This box keeps a pool robot's lithium battery, boards and traction motors dry at 3 m depth. From mid-width, midway between the wheel axes and the tracks' underside, it rests at z 17.5, is located and screwed down at four hollow 7 mm pilots that reach z 19.5 at (±40, −112) and (±40, −10), takes its lid at z 93 on a 3 mm seal cord, and holds 37 mm motors, 76 long, against end walls at x ±117.5, axes at y −122.7, z 70.5, each with a 12 mm spigot, four M3 holes on 31 mm and an 8 mm shaft behind two 8 × 19 × 7 seals, whose bore centres an 18.85 mm spigot from x ±137. A 122.5 × 82.5 × 66 mm battery at (0, −59), a 48 × 92 mm board at (90, −53) and a 36 × 66 one at (−90, −45) fit inside, clear of a brush arch of 43 mm radius about y −177, z 34; 40,000 yearly.

Lithium cells inside call for a flame-retardant plastic, so I mould the box in PC-ABS V0, with two slides for the seal bosses.

At 3 m the floor and the sloping front foot together carry 0.0294 × 236 × 141 = 980 N upward, and the lid much the same from above. The walls are 3 mm and the floor 4 mm. Two 3.6 mm walls beside the battery end 0.1 mm under the lid, so lid and floor soon bear on each other.

The rim has a groove 2.3 mm deep that squeezes the 3 mm cord by 0.7 mm, with 18 screw bosses outside it, so no screw hole leads inside. The bosses over the pilots are blind for the same reason.

Each motor has a square seat 4 mm thick; its screws come from outside, with a recess for an O-ring under each head. The seal boss runs out to x 140.5, far enough to take both seals and 3.5 mm of the centring spigot. The front foot slopes back to clear the brush arch. Ribs 3 mm high keep the battery above the first water that gets in.

The model, in build123d:

```python
"""Motor box."""

import math
from build123d import *

CUT = Mode.SUBTRACT
SIDES = (1, -1)
FAR = 260  # beyond the whole robot
WALL = 2.5  # housings
DRAFT = 1
BIG, SMALL = 3.5, 2.9
PILOT = {BIG: 2.8, SMALL: 2.3}
BOSS = {BIG: 7.4, SMALL: 6.2}
WHEEL_Y, WHEEL_Z = 155, 60
MODULE, RING_TEETH, PINION_TEETH = 2, 46, 12
MESH = MODULE * (RING_TEETH - PINION_TEETH) / 2
MOTOR_ANGLE = 18
MOTOR_Y = -WHEEL_Y + MESH * math.cos(math.radians(MOTOR_ANGLE))
MOTOR_Z = WHEEL_Z + MESH * math.sin(math.radians(MOTOR_ANGLE))


def lean(height, angle=DRAFT):
    return abs(height) * math.tan(math.radians(angle))


def polar(r, angle):
    return r * math.cos(math.radians(angle)), r * math.sin(math.radians(angle))


def both(points):
    """Each (x, ...) and its mirror image."""
    return [(s * p[0], *p[1:]) for p in points for s in SIDES]


def outline(*runs, r=0):
    """A flat face: corners as tuples, smooth runs as lists (three points give an arc); r rounds all corners."""
    edges, last = [], None
    first = Vector(runs[0][0] if isinstance(runs[0], list) else runs[0])
    for run in (*runs, tuple(first)):
        points = [Vector(p) for p in run] if isinstance(run, list) else [Vector(run)]
        if last is not None and (points[0] - last).length > 1e-6:
            edges.append(Edge.make_line(last, points[0]))
        if len(points) > 1:
            edges.append(Edge.make_three_point_arc(*points) if len(points) == 3 else Edge.make_spline(points))
        last = points[-1]
    face = Face(Wire(edges))
    return face.fillet_2d(r, face.vertices()) if r else face


def rect(x0, x1, y0, y1, r=0):
    return outline((x0, y0), (x1, y0), (x1, y1), (x0, y1), r=r)


def station(axis, at):
    """The sketch plane across an axis; its coordinates are (y, z), (x, z) or (x, y)."""
    return {"x": Plane.YZ.offset(at), "y": Plane.XZ.offset(-at), "z": Plane.XY.offset(at)}[axis]


def along(axis, face, start=-FAR, end=FAR):
    return Solid.extrude(station(axis, start) * face, Vector(*((end - start) * (axis == a) for a in "xyz")))


def blend(axis, *sections, ruled=True):
    """A loft through (place, face) sections."""
    return Solid.make_loft([(station(axis, at) * face).outer_wire() for at, face in sections], ruled)


def tapered(x0, x1, y0, y1, start, end, r=0, draft=DRAFT, axis="z"):
    """A rounded block that narrows from start to end (widens, with a negative draft)."""
    d = lean(end - start, draft)
    return blend(axis, (start, rect(x0, x1, y0, y1, r)), (end, rect(x0 + d, x1 - d, y0 + d, y1 - d, r and r - d)))


def pin(at, d, start, end, draft=0, axis="z"):
    """A cylinder of diameter d at start, which narrows toward end by its draft."""
    plane = station(axis, start)
    way = Vector(*(math.copysign(1, end - start) * (axis == a) for a in "xyz"))
    plane = Plane(plane.from_local_coords(at), z_dir=way)
    length = abs(end - start)
    return Solid.make_cone(d / 2, d / 2 - lean(length, draft), length, plane) if draft else Solid.make_cylinder(d / 2, length, plane)


def boss(at, size, face, root, axis="z"):
    """A screw boss, from the face that the screw enters to its root."""
    return pin(at, BOSS[size], face, root, -0.6, axis)


def pilot(at, size, face, bottom, axis="z"):
    """The cored hole of a boss, with its lead-in."""
    way = math.copysign(0.5, bottom - face)
    return pin(at, PILOT[size] + 0.1, face, bottom, 0.5, axis) + pin(at, PILOT[size] + 1, face, face + way, 45, axis)


def shifted(points, t):
    """An open polyline moved by t to its left."""
    ways = [(Vector(b) - Vector(a)).normalized() for a, b in zip(points, points[1:])]
    left = [Vector(-w.Y, w.X) for w in ways]
    return [tuple(Vector(p) + (a + b) * (t / (1 + a.dot(b))))[:2] for p, a, b in zip(points, left[:1] + left, left + left[-1:])]


FLOOR_Z = 12
FLOOR_TOP = FLOOR_Z + WALL
BOX_FEET, BOX_PILOT = both([(40, -112), (40, -10)]), (7, 5)  # pilots through the ballast plates into the motor box: diameter and height
SEAL_D = 19
SEAL_BOSS = 23.6
SEAL_END = 140.5
BALLAST_T = 3
BOX_WALL, BOX_X, BOX_Y, BOX_R = 3, 118, (-143, -2), 2  # inside, at the rim
BOX_LOW, BOX_RIM = FLOOR_TOP + BALLAST_T, 93
BOX_FLOOR_T = 4
BOX_FLOOR = BOX_LOW + BOX_FLOOR_T
PROP_Y, PROP_T = (-98, -28), 3.6  # two walls beside the battery prop lid and floor against each other
FLANGE = 15
FLANGE_T = 4.4
GROOVE_AT = 3.8
GROOVE = (3.9, 2.3)
LID_SCREWS = [*((x, y) for x in range(-100, 101, 50) for y in (BOX_Y[0] - 10.5, BOX_Y[1] + 10.5)), *both([(BOX_X + 10.5, y) for y in (-146, -94, -48, 1)])]
MOTOR_X = 117.5
SPIGOT = (12, 3)
MOTOR_PCD = 31
SEAT_T = 4
SHOULDER_D = 4
RING_SEAT = (6.4, 0.8)
MOTOR_HOLES = [polar(MOTOR_PCD / 2, 45 + 90 * k) for k in range(4)]
CELL_PITCH = 20
SERIES = 6
PARALLEL = 4
PACK_Y = -59
HOLDER = (SERIES * CELL_PITCH + 2, PARALLEL * CELL_PITCH + 2, 8)
STRIPS_X = [(k - (SERIES - 1) / 2) * CELL_PITCH for k in range(SERIES)]
PACK_RIB, WRAP_T = 3, 0.25  # the wrapped pack stands on ribs, over a sump of 85 mL
BOARD_AT = (90, -53)
BOARD_Z = BOX_FLOOR + 11
BOARD_HOLES = [(x, y) for x in (-20, 20) for y in (-42, 42)]
BMS_AT = (-90, -45)
BMS_HOLES = [(0, -29), (0, 29)]


def box_plan(t):
    return rect(-BOX_X - t, BOX_X + t, BOX_Y[0] - t, BOX_Y[1] + t, BOX_R + t)


def box_body(t):
    """The box, t outside its inner face; its front foot slopes clear of the brush arch."""
    low = BOX_FLOOR - t * BOX_FLOOR_T / BOX_WALL
    slope = shifted([(-162.5, 96), (-130.2, 48), (-129.7, 0)], -t)
    return blend("z", (low, box_plan(t - lean(BOX_RIM - low, 0.55))), (BOX_RIM, box_plan(t))) & along("x", outline(*slope, (FAR, 0), (FAR, FAR), (slope[0][0], FAR)))


def seal_seat(top):
    """On a wall from z = 0 to SEAT_T: the boss for two lip seals, and what is cut from it for them, the motor's spigot, its screws and their O-rings."""
    neck = pin((0, 0), SEAL_BOSS, BOX_WALL, top, 0.55)
    bore = pin((0, 0), SEAL_D - 0.25, SEAT_T, top, -0.5) + pin((0, 0), SEAL_D + 1, top, top - 0.6, 45)
    screws = [pin(p, SHOULDER_D + 0.1, -1, SEAT_T) + pin(p, RING_SEAT[0], SEAT_T - RING_SEAT[1], SEAT_T + 1) for p in MOTOR_HOLES]
    return neck, [bore + pin((0, 0), SPIGOT[0] + 0.2, -1, top), *screws]


def side_place(s, x, y, z, turn=0):
    """Puts z along the outward axis on side s; x then points toward the tail on the side +1, and y up."""
    return Location(Plane((s * x, y, z), x_dir=(0, s, 0), z_dir=(s, 0, 0))) * Rot(0, 0, turn)


posts = [(BOARD_AT[0] + x, BOARD_AT[1] + y) for x, y in BOARD_HOLES] + [(BMS_AT[0] + x, BMS_AT[1] + y) for x, y in BMS_HOLES]
with BuildPart() as box:
    add(box_body(BOX_WALL))
    add(along("z", box_plan(FLANGE), BOX_RIM - FLANGE_T / 2, BOX_RIM) + along("z", box_plan(FLANGE - 0.1), BOX_RIM - FLANGE_T, BOX_RIM - FLANGE_T / 2))
    add(box_body(0), mode=CUT)
    add(along("z", box_plan(GROOVE_AT + GROOVE[0] / 2) - box_plan(GROOVE_AT - GROOVE[0] / 2), BOX_RIM - GROOVE[1], BOX_RIM), mode=CUT)
    add([pin(p, BOSS[BIG], BOX_RIM - 1, BOX_RIM - 13.5, 1) for p in LID_SCREWS])
    add([pilot(p, BIG, BOX_RIM, BOX_RIM - 11.5) for p in LID_SCREWS], mode=CUT)
    # A square seat for each gear motor, with the seals' boss outside
    neck, holes = seal_seat(SEAL_END - MOTOR_X)
    for s in SIDES:
        with Locations(side_place(s, MOTOR_X, MOTOR_Y, MOTOR_Z)):
            add(along("z", rect(-15.5, 15.5, -15.5, 15.5, 4.5), 0, SEAT_T))
            add(neck)
            add(holes, mode=CUT)
    # Blind bosses for the chassis' pilots and screws, posts for the boards
    seat = FLOOR_TOP + BOX_PILOT[1] + 0.2
    add([pin(p, BOSS[BIG] + 0.6, BOX_FLOOR - 1, BOX_LOW + 14, 1) for p in BOX_FEET])
    add([pin(p, BOX_PILOT[0] + 0.2, BOX_LOW, seat, 0.5) + pilot(p, BIG, seat, BOX_LOW + 12) for p in BOX_FEET], mode=CUT)
    add([boss(p, SMALL, BOARD_Z, BOX_FLOOR - 1) for p in posts])
    add([pilot(p, SMALL, BOARD_Z, BOX_FLOOR) for p in posts], mode=CUT)
    # The battery's bay: two props, two fences and a rib under each row of cells
    x, y = HOLDER[0] / 2 + WRAP_T + 0.2, HOLDER[1] / 2 + WRAP_T + 0.2
    add([tapered(*sorted((s * x, s * (x + PROP_T))), *PROP_Y, BOX_FLOOR, BOX_RIM - 0.1, draft=0.5) for s in SIDES])
    add([tapered(-half, half, *sorted((PACK_Y + s * y, PACK_Y + s * (y + 2))), BOX_FLOOR, BOX_FLOOR + 10) for s, half in ((-1, 34), (1, 14))])
    add([tapered(u - 1.2, u + 1.2, PACK_Y - 38, PACK_Y + 38, BOX_FLOOR, BOX_FLOOR + PACK_RIB) for u in STRIPS_X])

result = box.part
```
